This is the fixed base of a resettable emergency switch. Origin: centre of the wall box's rim; x right, y up, z outward.

- Box: 87 mm square; M3.5 screws at x ±30.15, y 0.
- Press plate: 76 mm wide, y −30 to 21.5, z 20.5 to 23. Resist its 30° rear ramps (x ±8 to ±37, y −27.4, z 19.1) with about 4 N/mm a side. Catch it 4.3 mm down and stop it being pushed back up, by the shelf on its rear (x ±2.5, y −27, z 19.1). A notch in its top edge at x 13, 2.6 mm wide and 4 mm deep, keys it face out.
- Sliding front: guide lugs 2 mm thick, thinning to 1.6 mm at the top, at x ±40 to ±42, y −31 to −15 and 4.5 to 10.5, through 7 mm down. Latch its shoulders at x ±6.4, y −37.9, releasable from below. Its post at x 0, y −30 carries the plate's lower edge until the plate is pressed in.
- Spring: 12 N upward at y 41.8, z 21.6.
- Plunger, between spring and plate: front face z 18.6, two runners 9.6 mm apart about x 0. Guide it 5 mm down.
- Circuit board: front face z 5.2, screws at x ±27, y 27.
- Guard: 4.2 mm eyes, 89.6 mm between cheeks, at y 40.8, z 19.8; parks 15 mm back.
- 100 N push on the plate's middle; 100 N down on the latched front.
- −10 to +55 °C, V-0; 100,000 yearly.

Nearly every moving part meets this base, so I mould the springy features into it rather than add metal ones. ABS V0 gives the flame rating and enough stretch.

Two leaves, 13 × 3 mm and 32.4 mm long to their seats, resist the plate. From a rigid root they would give 5.7 N/mm; the beam they grow from yields, which brings them near 4. Sloping stops 2.5 mm behind the seats take a hard push. Ledges at 30° catch the falling plate, and a 3 mm wide finger hooks it there.

Two limbs, 2.7 mm thick, latch the front. Their barbs overlap the shoulders by 1.3 mm and are raked 8°, so that load does not slide them off. Windows through the deck let the core shape the leaves, limbs and rails.

The guard's pins overlap its cheeks by 1.3 mm and slope underneath, so a forced guard rides off. Low cones further back click into its eyes.

The part in CadQuery (millimetres):

```python
"""Chassis."""

from math import copysign, radians, tan
import cadquery as cq

WALL, RIB, WEB, BEAM, PLAY, INSIDE_R = 2, 1.2, 1.7, 2.5, 0.2, 0.5
LAND = 0.6  # the flat on the crest of a barb
DRAFT, RIB_DRAFT = 1, 0.6
SLOPE = tan(radians(RIB_DRAFT))
FIXING_PITCH = 60.3
SCREW_D = 3.5
FRONT, SKIRT, FACE, DECK, CORNER_R, EDGE_R = 89, 88.7, 27, 12.8, 1.3, 0.8
HALF, INSIDE, SEAM, UNDER_DECK, CEILING = FRONT / 2, 42, DECK + PLAY, DECK - WALL, FACE - WALL
WINDOW_X = 36
SPLIT = 11.5
HOOD_EDGE = 12.3
BULGE = 3
LINE_X = WINDOW_X
LINE_W = 1
LINE_DEEP = 0.5
SEAM_W = 0.8
PANEL, PANEL_Y, PANEL_DEEP = (46, 18.5), 28, 0.4
LAMP_D, BLANK_D, LAMP_Y = 7.7, 5.5, 36
TAB_W, TAB_T, TAB_EDGE = (5, 3.5), (2, 1), 9.5
ELEMENT_FACE = 23
ELEMENT_Y = (-30, 21.5)
ELEMENT_BACK = 20.5
LIP = ELEMENT_FACE + PLAY
KEYWAY = (2.6, 4)
DROP = 5
POCKET_X, DECK_EDGE, HOOD_RIB_X = (38.3, 40), 9, (13, 24, 35.5)
SKID_RUN = 2.5
SKID_SLOPE = tan(radians(30))
SEAT_Y = -27.4
LEAF_X, LEAF_W, LEAF_Y, LEAF_TOP, LEAF_SEAT_W = 19, 13, (-29.5, 5), 15.8, 4
STOP_X, BED, CORNER_STOP_X, CORNER_BED = 9.5, 16.6, 35.5, 14.3
BRACES = ((STOP_X, -20, 7), (27, DECK_EDGE - PLAY, 3))  # x, upper end, back edge
LEDGE_X, LEDGE_Y, LEDGE_TOP = 13, ELEMENT_Y[0] - DROP, 22
SHELF_Y = -27
FINGER_W = 3
FINGER_Z = (15.1, BED)
FINGER_BARB = 2.1
SLIDE, OVERRUN, LUGS, LUG_T, RAIL_X, LEAD_IN = 7, 0.8, ((-31, -15), (4.5, 10.5)), 2, (39, 41.7), 0.6
RAILS = [(top - 6, top + OVERRUN) for _, top in LUGS]
KEEPERS, KEEPER_TOP, KEEPER_BARB = ((-22.5, -36.8), (-11.5, 2.4)), 19.5, (0.7, 4)  # each from its root to its tip
LIMB_X = (3.4, 6.1)
LIMB_Y = (-41.2, -3)
BARB_X = 7.7
BARB_Y = -38
BARB_TOP = 18.2
RAKE = tan(radians(8))
PLATE_Z = (17.1, 18.6)
GUIDE_X = 4
BOARD_Z = 3.6
BOARD_T = 1.6
BOARD_TOP = BOARD_Z + BOARD_T
BOSS_X = 27
BOSS_Y = 27
BOSS_D = 6
PILOT_D = 2.3
GUARD_X = 46.5
GUARD_T = 1.6
OPEN = 98
PIVOT_D = 4.2
PIP_X, PIP_PRESS = (44, 45.6), 0.2
PIN_D, PIN_Y, PIN_Z, SLOT = 3.4, 40.8, 19.8, 15
PIN_X, PIN_SLOPE = (44, 46.1), tan(radians(50))
PIVOT_Y = (PIN_D - PIVOT_D) / 2  # the shut guard hangs by the top of its eyes
PARKED = cq.Location((0, PIN_Y, PIN_Z), (1, 0, 0), -OPEN) * cq.Location((0, SLOT, 0))


def about(middle, width):
    return middle - width / 2, middle + width / 2


def pair(shape):
    """The shape and its mirror image on the other side."""
    return shape.mirror("YZ", union=True)


def drafted(outline, z, draft=RIB_DRAFT):
    """A prism that has the outline at z[0] and narrows toward z[1]."""
    prism = outline.extrude(abs(z[1] - z[0]), taper=draft)
    if z[1] < z[0]:
        prism = prism.mirror("XY")
    return prism.translate((0, 0, z[0]))


def block(x, y, z, radius=0, draft=RIB_DRAFT):
    """A drafted rib, pad or pocket."""
    outline = cq.Sketch().rect(x[1] - x[0], y[1] - y[0])
    if radius:
        outline = outline.vertices().fillet(radius)
    middle = cq.Workplane("XY", origin=(sum(x) / 2, sum(y) / 2, 0))
    return drafted(middle.placeSketch(outline), z, draft)


def boss(x, y, d, z, slope=SLOPE):
    """A drafted boss or bore."""
    height = abs(z[1] - z[0])
    return cq.Workplane(obj=cq.Solid.makeCone(
        d / 2, d / 2 - height * slope, height, cq.Vector(x, y, z[0]), cq.Vector(0, 0, copysign(1, z[1] - z[0]))))


def coved(room):
    """A room whose far corners are rounded."""
    return room.faces(">Z").edges().fillet(INSIDE_R)


def wedge(plane, corners, width, offset=0):
    """A barb or ramp: its profile on the plane, drawn out to both sides."""
    return cq.Workplane(plane).workplane(offset=offset - width / 2).polyline(corners).close().extrude(width)


def sloped(shape, y, z, slope=SKID_SLOPE):
    """The shape, cut by a slope that falls from (y, z) down the wall."""
    return shape.cut(wedge("YZ", [(y, z), (y, FACE), (-HALF, FACE), (-HALF, z - (y + HALF) * slope)], FRONT))


def hood(inset=0):
    """The solid shape of the fixed upper front."""
    return block(about(0, FRONT - 2 * inset), (HOOD_EDGE, HALF - inset), (DECK, FACE - inset), CORNER_R, DRAFT)


def apron(inset, z, top=SPLIT):
    """The solid shape of the sliding front, with its curved lower edge."""
    edge, end, r = HALF - inset, LINE_X - LINE_W, CORNER_R
    outline = (
        cq.Workplane("XY")
        .moveTo(end, -edge)
        .lineTo(edge - r, -edge).tangentArcPoint((r, r))
        .lineTo(edge, top - r).tangentArcPoint((-r, r))
        .lineTo(r - edge, top).tangentArcPoint((-r, -r))
        .lineTo(-edge, r - edge).tangentArcPoint((r, -r))
        .lineTo(-end, -edge)
        .threePointArc((0, -edge - BULGE), (end, -edge))
        .close()
    )
    return drafted(outline, z, DRAFT)


def rail_z(y):
    """The back of a rail or barb over the lugs' place y; draft makes the lugs thinner toward the top."""
    return SEAM + LUG_T + PLAY - (y - LUGS[0][0]) * SLOPE


def rail_windows(rise=0):
    """Openings behind the rails; with a rise, the room under their lead-ins and the keepers' barbs."""
    x = (POCKET_X[1] - PLAY / 2, RAIL_X[1] + 0.1)
    return [pair(block(x, (lug[0] - SLIDE + 0.5, rail[1]), (UNDER_DECK, rail_z(rail[0]) + rise)))
            for lug, rail in zip(LUGS, RAILS)]


def deck_windows():
    """Openings for the element's top edge, and behind the latch limbs, the leaves and the keepers."""
    z = (UNDER_DECK, DECK)
    return [block(about(0, 2 * POCKET_X[0] + 0.3), (DECK_EDGE, HOOD_EDGE + WALL + 1), (UNDER_DECK, LIP)),
            block(about(0, 2 * BARB_X + 1.2), (LIMB_Y[0] - 0.5, LIMB_Y[1]), z, draft=0),
            pair(block(about(LEAF_X, LEAF_W + 1.2), (LEAF_Y[0] - 0.6, LEAF_Y[1]), z, draft=0)),
            *[pair(block((POCKET_X[0] - RIB, RAIL_X[1]), sorted((root, tip + copysign(RIB, tip - root))), z, draft=0))
              for root, tip in KEEPERS]]


skirt, room, seam = about(0, SKIRT), about(0, 2 * INSIDE), about(0, SKIRT - SEAM_W)

# Upper front, with two grooves over face and top, the lamp blank and the symbol panel
chassis = hood().faces(">Z").edges().fillet(EDGE_R)
chassis = chassis.cut(pair(block(about(LINE_X, LINE_W), (0, FRONT), (FACE, DECK)).cut(hood(LINE_DEEP))))
chassis = chassis.cut(boss(LINE_X, LAMP_Y, LAMP_D, (FACE, FACE - LINE_DEEP), slope=0.2))
chassis = chassis.union(boss(LINE_X, LAMP_Y, BLANK_D, (FACE - LINE_DEEP, FACE), slope=0.2))
chassis = chassis.cut(block(about(0, PANEL[0]), about(PANEL_Y, PANEL[1]), (FACE, FACE - PANEL_DEEP), CORNER_R, 40))

# Skirt and deck, with the seam behind the upper front and a lip behind the curved edge
chassis = chassis.union(block(skirt, skirt, (DECK, 0), CORNER_R, DRAFT))
z = (DECK - SEAM_W, DECK)
chassis = chassis.cut(block((-FRONT, FRONT), (HOOD_EDGE, FRONT), z, draft=0).cut(block(seam, seam, z, CORNER_R, 0)))
chassis = chassis.union(apron(1, (DECK, UNDER_DECK)))

# The element's pocket: side walls, and a beam between them
foot = LUGS[0][0] - SLIDE
chassis = chassis.union(pair(block(POCKET_X, (foot - WALL, HOOD_EDGE + 1), (DECK, ELEMENT_FACE))))
chassis = chassis.union(block(about(0, 2 * RAIL_X[0]), (LEAF_Y[1], DECK_EDGE + 0.5), (DECK, LEAF_TOP)))

# Two leaves bear the element's skids and set the trip force; they are unloaded both set and tripped, so don't creep
chassis = chassis.union(pair(block(about(LEAF_X, LEAF_W), (LEAF_Y[0], LEAF_Y[1] + 1), (DECK, LEAF_TOP))))
top = ELEMENT_BACK - SKID_RUN * SKID_SLOPE
chassis = chassis.union(
    pair(sloped(block(about(LEAF_X, LEAF_SEAT_W), (LEAF_Y[0], SEAT_Y + LAND), (DECK, top)), SEAT_Y, top)))

# Pressed home, in the middle or at a side, the skids land on sloping stops, which drive the element down
for x, top in ((STOP_X, BED), (CORNER_STOP_X, CORNER_BED)):
    chassis = chassis.union(
        pair(sloped(block(about(x, WEB), (LEAF_Y[0] - 1, LEAF_Y[1] + 1), (DECK, top)), SEAT_Y, top)))

# Two sloping ledges catch it, and lead it forward again over the lowered post
ledge = [(LEDGE_Y + (ELEMENT_BACK - z) * SKID_SLOPE, z) for z in (DECK, ELEMENT_BACK + 2 * PLAY)]
ledge += [(ledge[1][0], LEDGE_TOP), (-HALF, LEDGE_TOP), (-HALF, DECK)]
chassis = chassis.union(
    pair(block(about(LEDGE_X, WEB), (LEDGE_Y - BEAM, 0), (DECK, LIP)).intersect(wedge("YZ", ledge, FRONT))))

# Stop walls, which also guide the front's sides, and rails with a lead-in and an abutment, for its lugs
chassis = chassis.union(
    pair(block((RAIL_X[0], INSIDE - PLAY / 2), (foot - WALL, foot), (DECK, SEAM + LUG_T + WALL))))
for low, high in RAILS:
    z = rail_z(low)
    rail = block(RAIL_X, (low - LEAD_IN, high + WALL), (DECK, z + WALL))
    lead_in = wedge("YZ", [(low - 3, z + 3), (low - 3, z - 3), (low + 3, z - 3)], FRONT)
    chassis = chassis.union(pair(rail.cut(lead_in)))

# Keepers: springy lengths of the side walls, whose ramped barbs hold all four lugs of the lowered front
for lug, (root, tip) in zip(LUGS, KEEPERS):
    x, z, (out, length), way = POCKET_X[1], rail_z(lug[0]), KEEPER_BARB, copysign(1, tip - root)
    barb = [(RAIL_X[0], z), (x - PLAY, z), (x + out, z + out), (x + out, z + out + LAND), (RAIL_X[0], z + length)]
    chassis = chassis.union(pair(wedge("XZ", barb, length, offset=way * length / 2 - tip)))
    for y, z in (((root, tip), KEEPER_TOP), ((tip - way * PLAY, tip + way * RIB), DECK)):
        chassis = chassis.cut(pair(block((POCKET_X[0] - 1, HALF), sorted(y), (LIP, z))))

# Hollow from behind
chassis = chassis.cut(block(room, room, (0, UNDER_DECK), 1))
chassis = chassis.cut(coved(block(room, (HOOD_EDGE + WALL, INSIDE), (0, CEILING), 1)))
for window in deck_windows() + rail_windows():
    chassis = chassis.cut(window)

# The guard's pins are level on top and slope underneath, so that a forced guard rides off them unbroken
sections = []
for x in PIN_X:
    d = PIN_D - PLAY + (GUARD_X - GUARD_T - x) * PIN_SLOPE
    sections.append(cq.Workplane("YZ", origin=(x, PIN_Y + (PIN_D - d) / 2, PIN_Z)).circle(d / 2).val())
chassis = chassis.union(pair(cq.Workplane(obj=cq.Solid.makeLoft(sections, True))))

# Two low pips click into the guard's eyes when it is pushed back; its springy cheeks press on them and keep it up
d = PIVOT_D + 2 * (GUARD_X - GUARD_T + PIP_PRESS - PIP_X[0])
height = PIP_X[1] - PIP_X[0]
pip = cq.Solid.makeCone(d / 2, d / 2 - height, height, cq.Vector(PIP_X[0], PIVOT_Y, 0), cq.Vector(1, 0, 0))
chassis = chassis.union(pair(cq.Workplane(obj=pip.moved(PARKED))))

# The tab over the element
sections = [cq.Workplane("XZ", origin=(0, y, LIP + thickness / 2)).rect(width, thickness).val()
            for y, width, thickness in zip((HOOD_EDGE + 0.3, TAB_EDGE), TAB_W, TAB_T)]
chassis = chassis.union(cq.Workplane(obj=cq.Solid.makeLoft(sections, True)))

# Two limbs with raked barbs latch the front; the finger between them catches the tripped element
(tip, root), (inner, outer), (back, top), end = LIMB_Y, LIMB_X, FINGER_Z, SHELF_Y - SKID_RUN
chassis = chassis.union(block(about(0, 2 * STOP_X), (root, root + BEAM), (DECK, top)))
hook = BARB_Y + (BARB_X - outer) * RAKE
limb = [(inner, root + 1), (inner, tip), (outer - 0.4, tip), (BARB_X, hook - LAND), (BARB_X, hook),
        (outer, BARB_Y), (outer, root + 1)]
chassis = chassis.union(pair(drafted(cq.Workplane("XY").polyline(limb).close(), (DECK, UNDER_DECK))))
chassis = chassis.union(
    pair(drafted(cq.Workplane("XY").polyline(limb).close(), (DECK, BARB_TOP))
         .cut(block((0, BARB_X), (BARB_Y + WALL, HALF), (LIP, top)))))
finger = [(root + 1, back), (root + 1, top), (end + LAND + 2 * FINGER_BARB, top), (end + LAND, top + FINGER_BARB),
          (end, top + FINGER_BARB), (end, back)]
chassis = chassis.union(wedge("YZ", finger, FINGER_W))

# Screw bosses, and braces that stiffen the deck behind the stops and beside the leaves
for x, y, z in BRACES:
    chassis = chassis.union(pair(block(about(x, WEB), (-INSIDE - 1, y), (UNDER_DECK, z))))
chassis = chassis.union(pair(boss(FIXING_PITCH / 2, 0, SCREW_D + 2 * WALL, (UNDER_DECK, 0))))
chassis = chassis.cut(pair(boss(FIXING_PITCH / 2, 0, SCREW_D + 0.7, (0, DECK))))

# Ribs in front of the element, one with a key that admits it only face out, and guides of plunger and spring
end = ELEMENT_Y[1] + 0.5
for x in HOOD_RIB_X:
    chassis = chassis.union(pair(block(about(x, RIB), (HOOD_EDGE + 1, end), (CEILING, LIP))))
chassis = chassis.union(
    block(about(HOOD_RIB_X[0], RIB), (ELEMENT_Y[1] - KEYWAY[1] + OVERRUN + 2 * PLAY, end), (CEILING, ELEMENT_BACK)))
chassis = chassis.union(
    pair(block(about(GUIDE_X, RIB), (ELEMENT_Y[1] + 1.2, INSIDE + 1), (CEILING, PLATE_Z[1]))))

# Cored bosses for the board's screws, tied to the top wall
chassis = chassis.union(pair(boss(BOSS_X, BOSS_Y, BOSS_D, (CEILING, BOARD_TOP))))
chassis = chassis.union(pair(block(about(BOSS_X, WEB), (BOSS_Y, INSIDE + 1), (CEILING, BOARD_TOP))))
chassis = chassis.cut(pair(boss(BOSS_X, BOSS_Y, PILOT_D, (BOARD_TOP, CEILING))))

result = chassis
```
